An idler gear in the drive of a machinery skate turns on this fixed pin, which spans two 10 mm plates. Along the pin from the inner plate's inner face, that plate has a 20 mm hole from 0 to 10 mm, the idler's needle bearing without inner ring, for a 20 mm shaft, lies from 15.1 to 35.1 mm, the idler's teeth reach from 15 mm to its outer face at 40 mm, and the outer plate has a 30 mm hole from 68 to 78 mm. The gear presses on it, almost straight up or down, with 8.3 kN, and 16.6 kN for seconds, and the pin must keep the idler from drifting outward, neither turn nor creep, bring grease to the needles from outside, and come out that way for repair; 1,200 are needed a year.

The needles run directly on the pin, so it needs a hard, ground surface over a tough core. It is turned from 16MnCr5, case-hardened and ground.

It has two diameters. The inner 40.5 mm is 19.97 mm thick for the needles and the inner plate; the rest is 29.96 mm for the outer plate. The shoulder between them stands 0.5 mm from the idler's face and keeps it in place. The pin goes in from outside.

At peak load the bending moment under the middle of the teeth is 16.6 kN x 22.5 x 45.5/68 = 250 N m. On the thin part, with its 7 mm bore, that gives about 325 MPa.

Grease enters an M8 x 1 nipple in the outer end, runs down the bore and leaves by a 3 mm cross hole at 25.1 mm, the middle of the needles.

The pin stands 12 mm out of the outer plate. A slot there, 6.5 mm wide and 4 mm deep, takes a 6 mm keeper plate that stops both turning and creep.

The model, in CadQuery:

```python
"""Idler pin. The needles run on its thin end, and are greased through it."""

import math
import cadquery as cq

LEAD_IN = 0.5
PLATE = 10
SIDE_X = 287
GEAR_WEB_X = 219
BEARING_D = 30
AXLE_D, AXLE_END, AXLE_CHAMFER = BEARING_D - 0.04, 12, 1.5
SIDE_FACE = SIDE_X + PLATE / 2
END_PLAY = 0.5  # between the idler's outer face and the pin's shoulder
KEEPER_T = 6
KEEPER_SLOT = KEEPER_T + 0.5
KEEPER_DEPTH = 4
GEAR_W = 25
GEAR_X = GEAR_WEB_X + PLATE / 2 + 5  # inner face of the teeth
NEEDLE_BEARING_BORE = 20  # shaft diameter, inside the needles
IDLER_BOSS_L = 4.8
PIN_D, PIN_X = NEEDLE_BEARING_BORE - 0.03, GEAR_WEB_X - PLATE / 2
PIN_L = SIDE_FACE + AXLE_END - PIN_X
PIN_STEP = GEAR_X + GEAR_W + END_PLAY - PIN_X  # from here on the pin is thick, to fill the outer plate's hole; its shoulder keeps the idler in mesh
GREASE_HOLE, GREASE_Z = 3, GEAR_X + (GEAR_W - IDLER_BOSS_L) / 2 - PIN_X  # the keeper slot faces up or down, so the cross hole, a quarter turn from it, lies level and out of the loaded zone
NIPPLE_D = 8
NIPPLE_PITCH = 1
NIPPLE_THREAD = 9
GREASE_WAY = PIN_L - GREASE_Z + GREASE_HOLE


def blind_hole(steps):
    """A drilled hole along -z: steps of (diameter, depth), ending in the drill's point."""
    outline, top = [(0, 0)], 0
    for d, depth in steps:
        outline += [(d / 2, -top), (d / 2, -depth)]
        top = depth
    outline.append((0, -top - steps[-1][0] / 2 * math.tan(math.radians(20))))
    return cq.Workplane("XZ").polyline(outline).close().revolve(360, (0, 0), (0, 1))


def keyed_pin(length):
    """A pin with a slot for its keeper, on +x near the outer end."""
    slot = cq.Workplane("XY").box(2 * KEEPER_DEPTH, AXLE_D, KEEPER_SLOT)
    return (
        cq.Workplane("XY")
        .circle(AXLE_D / 2)
        .extrude(length)
        .edges("%CIRCLE")
        .chamfer(AXLE_CHAMFER)
        .cut(slot.translate((AXLE_D / 2, 0, length - AXLE_END + KEEPER_T / 2)))
    )


pin = keyed_pin(PIN_L).cut(
    cq.Workplane("XY").circle(AXLE_D).circle(PIN_D / 2).extrude(PIN_STEP)
)
# the shoulder is the second flat face from below
pin = pin.faces("|Z").faces(">Z[1]").edges(cq.selectors.RadiusNthSelector(0)).fillet(LEAD_IN)
pin = pin.faces("<Z").edges().chamfer(AXLE_CHAMFER)
pin = pin.faces("|Z").faces(">Z[1]").edges(cq.selectors.RadiusNthSelector(-1)).chamfer(LEAD_IN)

grease_way = blind_hole([(NIPPLE_D, NIPPLE_THREAD), (NIPPLE_D - NIPPLE_PITCH, GREASE_WAY)])
cross_hole = cq.Workplane("XZ").center(0, GREASE_Z).circle(GREASE_HOLE / 2).extrude(PIN_D)

result = pin.cut(grease_way.translate((0, 0, PIN_L))).cut(cross_hole)
```
